The middle cover of a fire robot keeps spray and debris off pipes and cables and lets the water monitor rise through it. 200 a year.

Datum: the monitor's vertical axis and the lid's top.

- Behind: an end plate, front face 152 mm back, welded to the cover.
- Ahead: the nose cover begins 155 mm forward. Its edge rises at ±222 mm to 123 mm, then slopes to 143 mm at ±202 mm; the two must run flush.
- Side rails: outer faces at ±220 mm, tapped M6 at 12 mm height, 115 mm back and 35 mm forward.
- Monitor flange: 200 mm across, 135 to 150 mm up. It goes on after the cover.
- A trim ring with eight M4 screws on a 222 mm circle, into weld nuts DIN 929 under the sheet.
- A grommet for a 20 mm hole, 125 mm back and 110 mm left.

The cover is one hood of 2 mm DC01 sheet, laser cut and given four 45° bends. That follows the nose's outline with no seam along the top where water could enter, and the slopes stiffen the long edges. It is powder coated once the end plate and the nuts are welded on.

The hood is 306.6 mm long and stops 0.4 mm short of the nose, so the nose lifts off without it. Its sides drop to 1 mm above the lid and lie flat against the rails, with 6.6 mm holes for the M6 screws.

The opening for the monitor is 204 mm, 2 mm clear of the flange all round. Eight 6 mm holes for the trim ring leave 6 mm of sheet to that opening. They take the collars of the weld nuts, which measure 6 mm: the usual 4.5 mm hole for an M4 screw would be 1.5 mm too small. All holes, the grommet's too, are cut in the flat, before bending.

The part in CadQuery (millimetres):

```python
"""Monitor deck. x runs forward, y to the left, z up; the monitor's axis stands at x = 775, y = 0, and the lid's top lies at z = 365."""

import cadquery as cq

LID_TOP = 365
LID_GLANDS = [(x, y) for y in (-165, -110, 110, 165) for x in (570, 650)] + [(610, 137)]
MONITOR_GLAND = LID_GLANDS[5]
PAN_X = 775
FLANGE_D = 200
SHEET, END_T, COVER_Y, COVER_FOOT, DECK_TOP = 2, 3, 222, LID_TOP + 1, 508
STEP_X = 620
NOSE_X = 930
MID_SECTION = [(COVER_Y, COVER_FOOT), (COVER_Y, 488), (202, DECK_TOP)]
COVER_SCREWS = [290, 360, 590, 660, 810, 960, 1150]
COVER_SCREW_Z = LID_TOP + 12
DECK_RING_PCD = 222

# Bent sheet, with an inner bend radius of one sheet thickness
x0, x1 = STEP_X + END_T, NOSE_X - 0.4
deck = (
    cq.Workplane("YZ", origin=(x0, 0, 0))
    .polyline([(-y, z) for y, z in MID_SECTION] + MID_SECTION[::-1])
    .close()
    .extrude(x1 - x0)
    .edges("|X and (not <Z)")
    .fillet(2 * SHEET)
    .faces("|X or <Z")
    .shell(-SHEET)
)

# Cover screws, through both sides
cover_holes = (
    cq.Workplane("XZ")
    .pushPoints([(x, COVER_SCREW_Z) for x in COVER_SCREWS if STEP_X < x < NOSE_X])
    .circle(6.6 / 2)
    .extrude(COVER_Y + 1, both=True)
)
deck = deck.cut(cover_holes)

deck = (
    deck.copyWorkplane(cq.Workplane("XY", origin=(PAN_X, 0, DECK_TOP)))
    .pushPoints([(0, 0)])
    .hole(FLANGE_D + 4, SHEET)
    .polarArray(DECK_RING_PCD / 2, 0, 360, 8)
    .hole(6, SHEET)  # for the weld nuts' collars
    .copyWorkplane(cq.Workplane("XY", origin=(0, 0, DECK_TOP)))
    .pushPoints([MONITOR_GLAND])
    .hole(20, SHEET)
)

result = deck
```
